On a rotary evaporator, the user holds down a sprung pin to stop the hollow shaft while tightening the nuts on it. Design the pin. Distances are radial, from the shaft's axis.

- Hub: 17.2 mm radius, with a 4.8 mm cross hole. At rest the pin is clear; pressed, it enters at least 2 mm.
- Fixed ring round the hub: a 4.1 mm radial hole guides the pin from 17.5 to 28.5 mm.
- Keeper: a 2 mm cross pin, centred at 23.6 mm and 2.5 mm beside the lock pin's axis, fitted last. It must limit the travel to 3 mm and keep the pin in.
- Return spring: 4.4 mm inside, 5.4 mm outside, standing on the ring, 8 mm long at rest.
- The gear housing lies 3.7 mm from the pin's axis outside the ring.
- Hand torque on the shaft: 2 N m.
- Solvent drips and wet hands.
- 1,500 a year.

Three things meet in this pin: a stop for the hub, a seat for the spring and a catch for the keeper. All are round, so it is turned in one piece from stainless 303, which cuts freely and stands wet hands.

The shank is 4 mm. Its tip rests 0.6 mm outside the hub and goes 2.4 mm into it when pressed.

A waist 2.8 mm in diameter and 4.7 mm long passes the keeper with 0.1 mm to spare. The full shank overlaps the keeper by 0.5 mm, so the waist's two ends stop the pin 3 mm apart.

The head is 6.4 mm across: it covers the spring and clears the housing by 0.5 mm.

The hub pushes the tip with 2,000 / 16 = 125 N, 1.5 mm inside the ring. The guide's outer end, 11 mm further out, answers with 17 N. At the waist's inner end, 8.8 mm from there, bending gives 17 × 8.8 / 2.16 = 69 MPa, well below yield.

CAD program (build123d, mm):

```python
"""Lock pin. Held down, it enters the hub, so that the nuts can be tightened or undone; a spring pin in its waist keeps it in."""

from itertools import pairwise
from math import acos, hypot, sin, tan
from build123d import *

SHOULDER_R = 17.2
RING_D = 57
LOCK_D = 4
LOCK_TRAVEL = 3
LOCK_SPRING, LOCK_KEEPER, LOCK_KEEPER_D = (0.5, 5.4, 8), (23.6, 2.5), 2  # its spring (wire, outside, fitted length) and keeper pin


def rounded(points):
    """Corners (x, y, radius) become arcs (x, y, mid x, mid y)."""
    out = []
    for k, point in enumerate(points):
        if len(point) != 3:
            out.append(tuple(point))
            continue
        p, r = Vector(*point[:2]), point[2]
        u, v = ((Vector(*points[j % len(points)][:2]) - p).normalized() for j in (k - 1, k + 1))
        half = acos(u.dot(v)) / 2
        a, m, b = p + u * (r / tan(half)), p + (u + v).normalized() * (r / sin(half) - r), p + v * (r / tan(half))
        if not out or hypot(a.X - out[-1][0], a.Y - out[-1][1]) > 1e-6:
            out.append((a.X, a.Y))
        out.append((b.X, b.Y, m.X, m.Y))
    return out


def outline(points):
    points = rounded(points)
    return Face(Wire([Edge.make_three_point_arc(a[:2], b[2:], b[:2]) if len(b) == 4 else Edge.make_line(a[:2], b[:2])
                      for a, b in pairwise(points + [points[0][:2]]) if hypot(a[0] - b[0], a[1] - b[1]) > 1e-6]))


LOCK_TIP, LOCK_HEAD, LOCK_CATCH = SHOULDER_R + 0.6, RING_D / 2 + LOCK_SPRING[2], ((LOCK_KEEPER_D / 2) ** 2 - (LOCK_KEEPER[1] - LOCK_D / 2) ** 2) ** 0.5
LOCK_WAIST = (LOCK_KEEPER[0] - LOCK_CATCH, LOCK_KEEPER[0] + LOCK_CATCH + LOCK_TRAVEL, 1.4)  # from, to, radius
LOCK_PIN = [(0, LOCK_TIP), (LOCK_D / 2 - 0.3, LOCK_TIP), (LOCK_D / 2, LOCK_TIP + 0.3), (LOCK_D / 2, LOCK_WAIST[0]), (LOCK_WAIST[2], LOCK_WAIST[0]), (LOCK_WAIST[2], LOCK_WAIST[1]),
            (LOCK_D / 2, LOCK_WAIST[1]), (LOCK_D / 2, LOCK_HEAD), (3.2, LOCK_HEAD), (3.2, LOCK_HEAD + 3.5), (2.7, LOCK_HEAD + 4), (0, LOCK_HEAD + 4)]
profile = LOCK_PIN

with BuildPart() as body:
    with BuildSketch(Plane.XZ):
        add(outline(profile))
    revolve(axis=Axis.Z)

result = body.part
```
